Glue barrels on a dispensing head are pressurised from the top. We need the closure that seals the barrel, lets the air in and is pulled out by hand at each barrel change.

Heights are from the barrel's rim, on its axis. The bore is 22.6 mm and the rim 30 mm across. Air at 0.4 MPa comes by a 4 mm tube through a bought M5 elbow with a gasket and an 8 mm hexagon; it enters from the left, at z = 14.

A swinging latch holds the closure down. The underside of its arm is at z = 22.5, and its upright stands 19 mm in front of the axis. Through the arm comes an M5 thumb screw with a 120° cone point, 1 mm flat at the tip, which must find the centre by itself.

The barrel is heated to 120 °C. The latch must hold the whole air force. One per machine, 300 machines a year.

The air force is π/4 × 22.6² × 0.4 = 160 N, light work for a piece turned from 6061-T6 and anodised.

The lower end is 22.4 mm across and 10 mm long, with a chamfer to lead it in. Its groove, 19.3 mm across, squeezes a 2 mm ring by (2 - 1.65) / 2 = 17.5%. A 28 mm collar rests on the rim.

The neck is 20 mm across, to be gripped by a gloved hand, and ends at z = 20, 2.5 mm under the latch. A 120° dimple, 8 mm wide, draws the thumb screw to the centre.

The neck is bare metal on a barrel at 120 °C and can come near that heat, while metal at 70 °C burns skin within about a second. An insulated neck wouldn't spare the gloves, since the barrel that comes out after it is as hot. So barrels are changed in gloves of contact heat level 2 to EN 407, which are tested at 250 °C; level 1 is tested at only 100 °C. The manual's writer is asked to say so, and the head's designer to put a hot-surface label, 15 mm wide, on the barrel heater's front just under the latch. It is printed on polyimide film, which stands the 120 °C.

On the left a flat, 8.5 mm from the axis, gives the elbow's gasket a level seat 10.5 mm wide. Its M5 port meets a 4.5 mm air way that rises from below. The drill's point ends 1.3 mm under the dimple. If a ring only that thick, round the air way, took all 160 N, the shear would be 160 / (π × 4.5 × 1.3) = 9 MPa.

The part in build123d (millimetres):

```python
"""Barrel plug."""

import math
from build123d import *

PX = (1, 0, 0)
NX = (-1, 0, 0)
PY = (0, 1, 0)
NZ = (0, 0, -1)
PITCH = {3: 0.5, 4: 0.7, 5: 0.8, 6: 1.0, 8: 1.25, 14: 2.0}
CLEAR = {3: 3.4, 4: 4.5, 5: 5.5, 6: 6.6, 8: 9.0, 14: 15.5}
PLUG_D, PLUG_L, PLUG_GROOVE, PLUG_COLLAR, PLUG_NECK, PLUG_PORT_Z = 22.4, 10, (19.3, 2.6), (28, 3), (20, 20), 14
PLUG_FLAT, PLUG_FLAT_L, DIMPLE_D, DIMPLE_ANGLE = 8.5, 12, 8, 120
DIMPLE_SLOPE = 0.5 / math.tan(math.radians(DIMPLE_ANGLE / 2))  # depth for each mm across


def facing(point, way):
    """A place whose z points along way."""
    return Plane(origin=point, x_dir=PY if way[0] else PX, z_dir=way).location


def drilled(d, depth, way, points):
    """Holes that enter at the points, in a face that looks along way."""
    with Locations(*[facing(p, way) for p in points]):
        Hole(d / 2, depth)


def blind(d, depth, way, points):
    """Holes that end in the drill's point."""
    drilled(d, depth, way, points)
    with Locations(*[facing(p, way) * Pos(0, 0, -depth) for p in points]):
        Cone(0, d / 2, d / 2 / math.tan(math.radians(59)), align=(Align.CENTER, Align.CENTER, Align.MAX), mode=Mode.SUBTRACT)


def slab(x, y, z, mode=Mode.ADD):
    with Locations((sum(x) / 2, sum(y) / 2, sum(z) / 2)):
        Box(abs(x[1] - x[0]), abs(y[1] - y[0]), abs(z[1] - z[0]), mode=mode)


def about(size, middle=0):
    return middle - size / 2, middle + size / 2


def half_section(points):
    """The outline (radius, z) of a round piece."""
    with BuildSketch(Plane.XZ) as sketch:
        Polygon(*points, align=None)
    return sketch.sketch


r, root, (collar_d, collar_h), (neck_d, top) = PLUG_D / 2, PLUG_GROOVE[0] / 2, PLUG_COLLAR, PLUG_NECK
low, high = about(PLUG_GROOVE[1], -PLUG_L / 2)
with BuildPart() as plug:
    revolve(half_section([(0, -PLUG_L), (r - 1, -PLUG_L), (r, 1 - PLUG_L), (r, low), (root, low), (root, high), (r, high), (r, 0),
                          (collar_d / 2, 0), (collar_d / 2, collar_h), (neck_d / 2, collar_h), (neck_d / 2, top - 1),
                          (neck_d / 2 - 1, top), (0, top)]), Axis.Z)
    blind(CLEAR[4], PLUG_L + PLUG_PORT_Z + 1, NZ, [(0, 0, -PLUG_L)])  # air way
    revolve(half_section([(0, top - DIMPLE_D * DIMPLE_SLOPE), (DIMPLE_D / 2, top), (0, top)]), Axis.Z, mode=Mode.SUBTRACT)  # centres the clamp screw
    slab((-neck_d, -PLUG_FLAT), about(neck_d), (top - PLUG_FLAT_L, top), Mode.SUBTRACT)  # seat for the elbow's gasket
    drilled(5, PLUG_FLAT - 3, NX, [(-PLUG_FLAT, 0, PLUG_PORT_Z)])
    blind(5 - PITCH[5], PLUG_FLAT, NX, [(-PLUG_FLAT, 0, PLUG_PORT_Z)])

result = plug.part
```
